In each sprung castor of a mobile welding table, the wheel sits in a rocker that swings in a fork. This part is the rocker's pivot on one side.

Distances run outward from the wheel's middle plane.
- Wheel: 125 mm diameter, flanks at 25 mm. Its axle lies 52.5 mm behind the pivot and 9.5 mm below it.
- Rocker bush: dry-running, bore 15 mm, from 28.0 to 37.0 mm. It swings through 9.5 degrees.
- Fork cheek: from 37.2 to 42.0 mm, with a 10.2 mm hole. The bush needs 0.2 mm of side play against it.
- Load: 6.8 kN at the wheel, with the spring rod 67 mm in front of the pivot, gives 6.8 x (1 + 52.5/67) / 2 = 6.1 kN here. It acts 33.7 mm out.
- It goes in from inside, before the wheel, and comes out with hand tools.
- Floor grit and damp.
- 3,200 a year.

The pivot lies 53 mm from the axle, inside the wheel's 62.5 mm radius, so one bolt right through would hit the wheel. Each side therefore gets a short stub, fixed in the fork alone.

The load acts 3.6 mm from the fork's face: 6.1 kN x 3.6 mm = 22 Nm. On the 8.2 mm core of an M10 thread that is about 400 MPa. S355 would yield, so I use 42CrMo4 bar, bought quenched and tempered.

The journal is 14.96 mm in diameter, ground to run in the dry bush. Its 9.2 mm length carries the whole bush, and its shoulder is drawn hard against the fork.

Its inner end is 3 mm from the wheel, which leaves no room for a head. A 6 mm hexagon socket in the journal holds it instead. The 19 mm thread passes through the cheek and an 11.4 mm lock nut. The bolt is turned, broached and zinc-plated.

CAD program (CadQuery, mm):

```python
"""Pivot bolt. Its journal is drawn tight against the fork, held by a key in its socket; the bushes' flanges locate the rocker.
Drawn from the journal's inner end, 28.0 mm from the wheel's middle plane, with z pointing outward"""

import math

import cadquery as cq

PLAY = 0.2  # side play between the bush and the fork cheek
LEAD_IN = 1.5  # chamfer at the start of a turned thread
BUSH_BORE = 15
BUSH_L = 9
PIVOT_JOURNAL, PIVOT_THREAD, PIVOT_SOCKET = (BUSH_BORE - 0.04, BUSH_L + PLAY), (10, 19), (6, 6)  # diameter or flats, length

bolt = (
    cq.Workplane("XY")
    .circle(PIVOT_JOURNAL[0] / 2)
    .extrude(PIVOT_JOURNAL[1])
    .faces(">Z")
    .workplane()
    .circle(PIVOT_THREAD[0] / 2)
    .extrude(PIVOT_THREAD[1])  # M10
    .faces(">Z")
    .edges()
    .chamfer(LEAD_IN)
)
socket = cq.Workplane("XY").circle(PIVOT_SOCKET[0] / 2).extrude(PIVOT_SOCKET[1])
flats = (
    cq.Workplane("XY")
    .polygon(6, (PIVOT_SOCKET[0] + 0.1) / math.cos(math.pi / 6))
    .extrude(PIVOT_SOCKET[1] - 1)
)

result = bolt.cut(socket).cut(flats)
```
